This pinion takes a servo motor's torque into a planetary gear. Datum: the front end of the motor's hollow shaft.
- Shaft: 15 outside at its end. Its bore is 10.5 for the first 20 mm, under a seal and a bearing that mustn't be spread, then 10.0 for 16 mm more, where the shaft is 20 outside.
- Three planets of 40 teeth, module 0.8, turn 24 from the axis, from 4.1 to 13.9 in front of the shaft.
- Another rotating part begins 15 in front.
- A plate with a 24 hole surrounds the space just ahead of the shaft.
- 10 N m peak either way, 6000 rpm, greased. 600 a year.

A centre distance of 24 with 40-tooth planets gives 20 teeth. They are 11 long, which covers the 9.8 planets and stops 1 short of the part in front. Each mesh carries 10/(3 × 0.008) = 417 N.

Teeth and shank are one piece of 16MnCr5, hobbed, carburised and ground. A key or spline would weaken a 10 mm shank, so a press fit carries the torque. The shank is 10.04 and 34 long, and grips only in the last 14. At that interference it should hold over 70 N m, seven times the peak. Torsion in the shank is 16 × 10,000/(π × 10³) = 51 MPa.

Between teeth and shank is a 13 mm neck, 3 long. It lies below the 14 mm tooth root, so the hob can run out, and its shoulder stops against the shaft's end and sets the depth.

The model, in build123d:

```python
"""Input sun. The front end of the motor's shaft is at z = 80, and z runs into the shaft."""

import math
from build123d import *

SHAFT_PRESS = 0.04  # where a press fit carries the motor's torque
MODULE = 0.8
BACKLASH = 0.008
INPUT_SUN_TEETH = 20
WASHER = 1
CARRIER = 6
CARRIER_AT = 59
INPUT_CHEEK_AT = 77
SHAFT_FRONT = 80
INPUT_SUN = [(MODULE * (INPUT_SUN_TEETH + 2), CARRIER_AT + CARRIER + WASHER), (MODULE * (INPUT_SUN_TEETH + 2), INPUT_CHEEK_AT), (13, INPUT_CHEEK_AT), (13, SHAFT_FRONT), (10 + SHAFT_PRESS, SHAFT_FRONT),
             (10 + SHAFT_PRESS, 114, 0.5)]


def contour(corners, hollow=False):
    """An outline as (radius, z, arc radius) points, with its chamfers cut. ("R", r) between two corners joins them by an arc."""
    arcs = {k + 1: c[1] for k, c in enumerate(corners) if c[0] == "R"}
    plain = [(Vector(c[0] / 2, c[1]), c[2] if len(c) > 2 else 0, arcs.get(k, 0)) for k, c in enumerate(corners) if c[0] != "R"]
    face = Vector(1 if hollow else -1, 0)
    spots = [plain[0][0] + face, *(p for p, _, _ in plain), plain[-1][0] + face]
    points = []
    for k, (p, edge, arc) in enumerate(plain):
        cut = [p + (spots[k + side] - p).normalized() * edge for side in (0, 2)] if edge else [p]
        points += [(q.X, q.Y, arc if n == 0 else 0) for n, q in enumerate(cut)]
    return points


def half_section(outside, inside=None):
    """Half the section of a turned piece, in the XZ plane."""
    outer = contour(outside)
    inner = contour(inside, hollow=True) if inside else []
    first = [] if inner and inner[0][1] == outer[0][1] else [(0, outer[0][1], 0)]
    last = [] if inner and inner[-1][1] == outer[-1][1] else [(0, outer[-1][1], 0)]
    back = [(r, z, -(inner[k + 1][2] if k + 1 < len(inner) else 0)) for k, (r, z, _) in enumerate(inner)][::-1]
    loop = first + outer + last + back
    with BuildSketch(Plane.XZ) as sketch:
        with BuildLine():
            for a, b in zip(loop, loop[1:] + loop[:1]):
                if b[2]:
                    RadiusArc(a[:2], b[:2], -b[2])
                elif a[:2] != b[:2]:
                    Line(a[:2], b[:2])
        make_face()
    return sketch.sketch


def polar(radius, angle):
    return radius * math.cos(math.radians(angle)), radius * math.sin(math.radians(angle))


def tooth_flank(teeth, tip, root, thinner):
    """(radius, half the tooth's angle) along a 20 degree involute, from the root to the tip."""
    base = MODULE * teeth / 2 * math.cos(math.radians(20))
    involute = lambda r: math.tan(a := math.acos(min(base / r, 1))) - a
    half = lambda r: math.degrees((math.pi / 2 - thinner / MODULE) / teeth + involute(MODULE * teeth / 2) - involute(r))
    low = base if base > root + 0.2 else root
    return [(r, half(r)) for r in ([root] if low > root else []) + [low, (low + tip) / 2, tip]]


def gear_outline(teeth, thinner, addendum=1.0, dedendum=1.25):
    """A spur gear's outline, with a tooth on +X."""
    flank = tooth_flank(teeth, MODULE * (teeth / 2 + addendum), MODULE * (teeth / 2 - dedendum), thinner)
    (root, foot), (tip, land) = flank[0], flank[-1]
    edges = []
    for middle in (360 / teeth * k for k in range(teeth)):
        for side in (-1, 1):
            points = [polar(r, middle + side * a) for r, a in flank]
            edges += [Edge.make_three_point_arc(*points[-3:])] + ([Edge.make_line(*points[:2])] if len(points) > 3 else [])
        edges.append(Edge.make_three_point_arc(*(polar(tip, middle + a) for a in (-land, 0, land))))
        edges.append(Edge.make_three_point_arc(*(polar(root, middle + a) for a in (foot, 180 / teeth, 360 / teeth - foot))))
    face = Face(Wire(edges))
    return face if face.normal_at().Z > 0 else -face


INPUT_SUN_FORM = dict(teeth=INPUT_SUN_TEETH, thinner=BACKLASH)


def make_sun(blank, *forms):
    tips = [MODULE * (form["teeth"] + 2 * form.get("addendum", 1)) for form in forms]
    with BuildPart() as sun:
        revolve(half_section([c for c in blank if c[0] == "R" or c[0] < min(tips) - 1]), Axis.Z)
        for form, tip in zip(forms, tips):
            start, end = (c[1] for c in blank if c[0] != "R" and math.isclose(c[0], tip))
            extrude(Plane.XY.offset(start) * gear_outline(**form), amount=end - start)
    return sun.part


result = make_sun(INPUT_SUN, INPUT_SUN_FORM)
```
